A survey drone's left wing slides onto two tubes and is locked at its root. This part is the pod's side of that joint. Datum: nose station on the boom's axis, x aft, y to the right, z up.

- Room: between the pod's side at y -148.2 and the wing's end face at y -150.1.
- Outline: Eppler 205 section, chord 230, leading edge at x 269, z 21, set at 1.3°.
- Tubes pass through: 10 mm at x 314, z 24.5; 8 mm at x 415, z 22.
- The wing has two slots, at x 295 and 430: 10.6 wide, z 19.4 to 24.7, ending at y -163.3. An M3 screw comes up through each at y -158.
- It holds a six-pin socket, 23 x 8 and 10 long, at x 365, z 24.5, with its back at y -149.9. The wing leaves room 26.5 x 11.5 round it. The leads pass inward.
- The tubes take the bending. A 5 g side jolt on the 0.35 kg wing pulls with 17 N.
- Quantity: six a year.

The room is 1.9 mm wide, so the plate is 1.6 mm thick and leaves space for glue. It is printed flat in PETG, with everything else rising from it.

Two tongues, 10 x 5 mm, reach into the wing. Each holds an M3 heat-set insert, which fills the 5 mm height. Beside the insert 6 x 5 = 30 mm² remain, so even if one tongue takes all 17 N it sees 0.6 MPa. That is harmless across printed layers. The tongue ends have 0.8 mm chamfers to find their slots.

A sleeve with 1.2 mm walls surrounds the socket. The opening behind it is 19.5 mm wide, which leaves a 1.75 mm shoulder at each end of the socket, so plugging in cannot push it into the pod.

The tube holes are 0.3 mm over size, with 0.4 mm chamfers, so the tubes slide in by hand.

The model, in build123d:

```python
"""Left root plate."""

import functools
import math
from bisect import bisect
from itertools import accumulate
from build123d import *

BOND, SEAM = 0.2, 0.1  # glue lines: in a seat, and between two flat ends
SLIDE = 0.3  # play of a tube in its bore
EDGE = 0.8  # trailing edges
LEAD_IN = 0.4  # chamfer on tubes and on the holes that they enter
FAR = 400  # reach of a cut that goes right through
INSERT_D = 4
INSERT_L = 5
E205_UPPER = [(1, 1.6), (4, 3.5), (10, 5.55), (20, 7.45), (34, 8.2), (50, 7.15), (70, 4.5), (85, 2.3), (100, 0)]  # Eppler 205
E205_LOWER = [(1, -1.2), (4, -1.85), (10, -2.3), (20, -2.45), (34, -2.2), (50, -1.75), (70, -1.15), (85, -0.65), (100, 0)]
ROOT_Y = 150
TIP_Y = 580
ROOT_X, TIP_X, ROOT_CHORD, TIP_CHORD, WING_Z = 269, 299, 230, 160, 21
WING_DROP = 2.2  # incidence: per cent of the chord
ROOT_PLATE = 1.6
MAIN_SPAR = dict(d=10, length=800, x=314, z=24.5)
REAR_SPAR = dict(d=8, length=600, x=415, z=22)
CHANNEL_X = 365
LOCKS_X = (295, 430)
LOCK_SCREW_Y = 158
TONGUE_Z = 19.4
TONGUE_W = 10
CONNECTOR_Z, CONNECTOR_SIZE = 24.5, (23, 8)  # six-pin MPX plug at each wing's root
CONNECTOR_WALL = 1.2
CONNECTOR_SHOULDER = 1.75
PLUGS = {  # along x, along y, the socket's height, how deep the plug goes in, the plug's grip
    "battery": (16, 8.2, 13, 7.5, 9),  # XT60
    "motor": (10.2, 5.2, 10, 5.5, 7),  # XT30
    "supply": (5.8, 17.4, 7, 5, 3),  # JST XH, six ways
    "signal": (4.6, 8, 4.5, 3, 2.5),  # JST GH
    "servo": (9.2, 4, 7, 6, 8),  # three pins at 2.54 mm
    "phase": (13.4, 5.2, 9, 5, 6),  # MR30
    "wing": (*CONNECTOR_SIZE, 10, 6, 10),  # MPX, six pins
}
X, Y, Z = Vector(1, 0, 0), Vector(0, 1, 0), Vector(0, 0, 1)
ALL = (-FAR, 3 * FAR)
CUT = Mode.SUBTRACT
ON_BASE = (Align.CENTER, Align.CENTER, Align.MIN)


def curve(knots, values):
    """The natural cubic spline through the values, as a function."""
    steps = [b - a for a, b in zip(knots, knots[1:])]
    slopes = [(b - a) / h for a, b, h in zip(values, values[1:], steps)]
    rows = [(0, 0)]
    for k in range(1, len(steps)):
        pivot = 2 * (steps[k - 1] + steps[k]) - steps[k - 1] * rows[-1][0]
        rows.append((steps[k] / pivot, (6 * (slopes[k] - slopes[k - 1]) - steps[k - 1] * rows[-1][1]) / pivot))
    bends = [0]
    for factor, rest in reversed(rows):
        bends.insert(0, rest - factor * bends[0])

    def at(t):
        k = min(max(bisect(knots, t) - 1, 0), len(steps) - 1)
        b = (t - knots[k]) / steps[k]
        a = 1 - b
        return a * values[k] + b * values[k + 1] + ((a**3 - a) * bends[k] + (b**3 - b) * bends[k + 1]) * steps[k] ** 2 / 6

    return at


def profile(upper, lower, length):
    """Height of a round-nosed section at s, which runs from -1 (lower trailing edge) to 1 (upper); s squared is the share of the length."""
    knots = [-math.sqrt(x / length) for x, _ in reversed(lower)] + [0] + [math.sqrt(x / length) for x, _ in upper]
    return curve(knots, [z for _, z in reversed(lower)] + [0] + [z for _, z in upper])


def spread(first, last, count):
    return [first + (last - first) * k / (count - 1) for k in range(count)]


def between(t, knots, values):
    return values[0] + (values[1] - values[0]) * (t - knots[0]) / (knots[1] - knots[0])


def around(middle, width):
    return middle - width / 2, middle + width / 2


def inset(points, by):
    """A line of points moved to its right."""
    moved = []
    for k, (u, v) in enumerate(points):
        a, b = points[max(k - 1, 0)], points[min(k + 1, len(points) - 1)]
        length = math.dist(a, b)
        moved.append((u + by * (b[1] - a[1]) / length, v - by * (b[0] - a[0]) / length))
    return moved


def spline(points):
    return Edge.make_spline([Vector(p) for p in points], parameters=list(range(len(points))))


def closed(*edges):
    """The wire of these edges, with straight lines across the gaps."""
    gaps = [(a @ 1, b @ 0) for a, b in zip(edges, edges[1:] + edges[:1])]
    return Wire([e for edge, (a, b) in zip(edges, gaps) for e in ([edge, Edge.make_line(a, b)] if (a - b).length > 1e-6 else [edge])])


def block(xs, ys, zs, mode=Mode.ADD):
    """Feature: a box between these bounds."""
    with Locations(Vector(sum(xs), sum(ys), sum(zs)) / 2):
        Box(*(abs(b - a) for a, b in (xs, ys, zs)), mode=mode)


def peg(start, way, d, length, mode=Mode.ADD):
    """Feature: a cylinder from a point along a direction."""
    with Locations(Plane(origin=start, z_dir=way)):
        Cylinder(d / 2, length, align=ON_BASE, mode=mode)


def bore(start, way, d, length):
    peg(start, way, d, length, CUT)


E205 = profile(E205_UPPER, E205_LOWER, 100)
SOLID_NOSE, SOLID_TAIL = 1, 6  # a hollow section is solid so far from its leading and from its trailing edge


def wing_foil(s):
    return E205(s) - WING_DROP * s * s


def foil_point(foil, chord, s, depth=0.0):
    """A point (x, z) of a section whose leading edge is at the origin, depth under its skin."""
    return inset([(chord * t * t, chord * foil(t) / 100 + EDGE / 2 * t * abs(t)) for t in (s - 1e-4, s, s + 1e-4)], depth)[1]


def foil_face(plane, foil, chord, depth=0.0, nose=SOLID_NOSE, tail=SOLID_TAIL):
    """A section: its outline, grown if depth is negative, or the room inside a skin of that depth."""
    run = lambda first, last, count: spline([foil_point(foil, chord, s, depth) for s in spread(first, last, count)])
    if depth <= 0:
        return plane * Face(closed(run(-1, 1, 29)))
    start, end = math.sqrt(nose / chord), math.sqrt(1 - tail / chord)
    return plane * Face(closed(run(-end, -start, 13), run(start, end, 13)))


def wing_at(y):
    """Plane, section and chord of the wing at y."""
    x, chord = (between(y, (ROOT_Y, TIP_Y), ends) for ends in ((ROOT_X, TIP_X), (ROOT_CHORD, TIP_CHORD)))
    return Plane((x, y, WING_Z), x_dir=X, z_dir=-Y), wing_foil, chord


def root_sheet(y):
    """Feature: a plate of the wing's root section from y outward, with holes for the spars."""
    _, foil, chord = wing_at(ROOT_Y)
    extrude(foil_face(Plane((ROOT_X, y, WING_Z), x_dir=X, z_dir=-Y), foil, chord), ROOT_PLATE, dir=Y)
    for spar in (MAIN_SPAR, REAR_SPAR):
        bore((spar["x"], y, spar["z"]), Y, spar["d"] + SLIDE, ROOT_PLATE)


CONNECTOR_Y = list(accumulate((ROOT_Y - SEAM, PLUGS["wing"][2], PLUGS["wing"][4])))  # the socket's back, where it meets the plug, the plug's back
CONNECTOR_SEAT = SLIDE / 2


def connector_sleeve(*steps, mode=Mode.ADD):
    """Feature: the MPX plug's outline from station to station, given as (y, grown by)."""
    outlines = [Plane((CHANNEL_X, y, CONNECTOR_Z), x_dir=X, z_dir=Y) * Face(Wire.make_rect(*(size + 2 * grow for size in CONNECTOR_SIZE))) for y, grow in steps]
    loft(outlines, ruled=True, mode=mode)


def connector_wire_hole():
    """Feature: the leads pass between two shoulders, with their plugs on."""
    block(around(CHANNEL_X, CONNECTOR_SIZE[0] - 2 * CONNECTOR_SHOULDER), ALL, around(CONNECTOR_Z, CONNECTOR_SIZE[1] + 2 * CONNECTOR_SEAT), CUT)


TONGUE_END_Y = LOCK_SCREW_Y + TONGUE_W / 2


@functools.cache
def make_right_root_plate():
    """Its two tongues reach into the wing's locks, and its sleeve holds the MPX socket."""
    (back, front, _), outside = CONNECTOR_Y, CONNECTOR_SEAT + CONNECTOR_WALL
    with BuildPart() as plate:
        root_sheet(ROOT_Y - SEAM - ROOT_PLATE)
        chamfer(plate.edges().filter_by(GeomType.CIRCLE), LEAD_IN)
        for x in LOCKS_X:
            block(around(x, TONGUE_W), (ROOT_Y - 1, TONGUE_END_Y), (TONGUE_Z, TONGUE_Z + INSERT_L))
            bore((x, LOCK_SCREW_Y, 0), Z, INSERT_D, FAR)
        chamfer(plate.faces().group_by(Axis.Y)[-1].edges(), 0.8)
        connector_sleeve((back, outside), (front - 1, outside), (front - BOND, outside - LEAD_IN))
        connector_sleeve((back, CONNECTOR_SEAT), (front, CONNECTOR_SEAT), mode=CUT)
        connector_wire_hole()
    return plate.part


right = make_right_root_plate()

with BuildPart() as left:
    add(right)
    mirror(about=Plane.XZ, mode=Mode.REPLACE)

result = left.part
```
